- Two identical halves grip four lines on a moving slide, so that the hanging loop above never pulls at the plugs below.
- Datum: the slide's centreline.
- Lines, running vertically side by side: spindle cable 14 mm at 0; two cooling hoses 8 mm at −26 and +26; water hose 10 mm at +56.
- The slide's front face is flat, with ribs 76 mm to each side and two M5 threads at ±41 mm, level with each other.
- Load: the loop weighs about 1 kg and is moved 400 mm up and down at 5 m/min.
- Hoses must not be pinched shut, nor cables cut.
- Damp and dusty, inside a cover.
- 40 halves a year.

Both halves come from one drawing: flat blocks with half-round grooves, laid groove to groove. Turning the second one over about its long axis keeps every groove opposite its partner, although the water hose sits on one side only.

Each groove is cut 0.4 mm smaller than its line. The flat faces meet before more than that is squeezed, so the grip doesn't depend on how hard the screws are tightened. Hoses stay open, and 10 N of loop is held easily.

The moving lines would work against sharp groove edges until a sheath is cut, so every groove edge is rounded: 1 mm at both mouths and 1.5 mm along the flat face. The larger radius there lets the mouths' rounding run on round the corner and along the flat between the grooves, without a break. Of each groove's 20 mm, 18 mm still grip, over four fifths of the way round.

The block is 130 x 15 x 20 mm. The length covers the outer hose and leaves 11 mm to each rib; the depth leaves 8 mm of metal behind the largest groove. Two 5.5 mm holes at ±41 mm fall clear of every groove and take M5 screws through both halves into the slide.

It is milled from 6061-T6 and anodised, since it stays damp.

The part in CadQuery (millimetres):

```python
"""Cable guide. Two of these, groove to groove, grip the spindle's lines on the slide."""

import cadquery as cq

CLEARANCE = {3: 3.4, 4: 4.5, 5: 5.5, 6: 6.6, 8: 9, 10: 11, 12: 14.5}
SERVO_CABLE = 13
LANES = {  # the machine's lines: diameter first; the other two figures are not used here
    "spindle": (14, -22, -8), "water": (10, -9, -8), "jacket in": (8, 1, -8), "jacket out": (8, 10, -8), "head hub": (6, 18, -8), "oil": (4, 25, -8), "bridge hub": (6, 25, -8),
    "Z servo": (SERVO_CABLE, -21, 8), "X servo": (SERVO_CABLE, -7, 8), "left servo": (SERVO_CABLE, 7, 8), "right servo": (SERVO_CABLE, 21, 8), "earth": (4, 14, -1)}
WATER_INLET_X = 56
JACKET_X = 26
CABLE_CLAMP = (130, 15, 20)
CABLE_PINCH = 0.4
GROOVE_ROUND = (1, 1.5)  # at the mouths, along the flat face
HEAD_LINES = {lane: (x, LANES[lane][0]) for lane, x in (("spindle", 0), ("water", WATER_INLET_X), ("jacket in", -JACKET_X), ("jacket out", JACKET_X))}  # x, across


part = cq.Workplane("XY").box(*CABLE_CLAMP, centered=(True, False, False))
for x, d in HEAD_LINES.values():
    part = part.cut(cq.Workplane("XY").center(x, 0).circle((d - CABLE_PINCH) / 2).extrude(CABLE_CLAMP[2]))

# No sharp edge may touch a line; the block's own corners, first and last in the row, stay as they are
part = (
    part.edges("|Z").edges("<Y")
    .filter(lambda e: abs(e.Center().x) < CABLE_CLAMP[0] / 2 - 1)
    .fillet(GROOVE_ROUND[1])
)
part = part.edges("%CIRCLE").fillet(GROOVE_ROUND[0])  # runs on along the flat between the grooves

holes = (
    cq.Workplane("XZ", origin=(0, CABLE_CLAMP[1], CABLE_CLAMP[2] / 2))
    .rarray(82, 1, 2, 1)
    .circle(CLEARANCE[5] / 2)
    .extrude(CABLE_CLAMP[1])
)
result = part.cut(holes)
```
